- Passes the push of a flat, hardened steel plate to a gripper finger that swings through 20°.
- Runs on a fixed, hardened axle, 2.01 mm across, between two lugs 4.2 mm apart.
- The axle's centre lies 2.0 mm above the plate, which is 6.2 mm wide.
- Load 17 N at the highest air pressure, three strokes each way a second.
- Greased at assembly, open to room air, -10 to 60 °C.
- 40,000 a year.

The axle's height fixes the diameter at 4.0 mm. I make the roller 4.0 mm wide, which leaves 0.2 mm between the lugs.

It rolls on a line, so it is turned from 100Cr6, hardened and ground outside. With 0.15 mm chamfers the line is 3.7 mm long and carries 17 / 3.7 = 4.6 N/mm. On a 2 mm radius that is about 290 MPa of contact pressure, which is low for hardened steel.

The bore stays as turned, at 2.06 mm. Its 0.05 mm of play on the axle also covers the change in hardening. Both ends are countersunk to 2.4 mm, so about 3.66 mm of bore bears: 17 / (2.01 x 3.66) = 2.3 MPa, which suits grease.

The part in CadQuery (millimetres):

```python
"""Side roller."""

import cadquery as cq

ROLLER_D = 4.0
ROLLER_W = 4.0
ROLLER_CHAMFER = 0.15
ROLLER_BORE, ROLLER_SINK = 2.06, 2.4  # the rollers are too small to grind inside: their play allows for hardening

sink_depth = (ROLLER_SINK - ROLLER_BORE) / 2

result = (
    cq.Workplane("XY")
    .circle(ROLLER_D / 2)
    .circle(ROLLER_BORE / 2)
    .extrude(ROLLER_W)
    .faces("<Z or >Z")
    .edges(cq.selectors.RadiusNthSelector(-1))
    .chamfer(ROLLER_CHAMFER)
    .faces("<Z or >Z")
    .edges(cq.selectors.RadiusNthSelector(0))
    .chamfer(sink_depth)
)
```
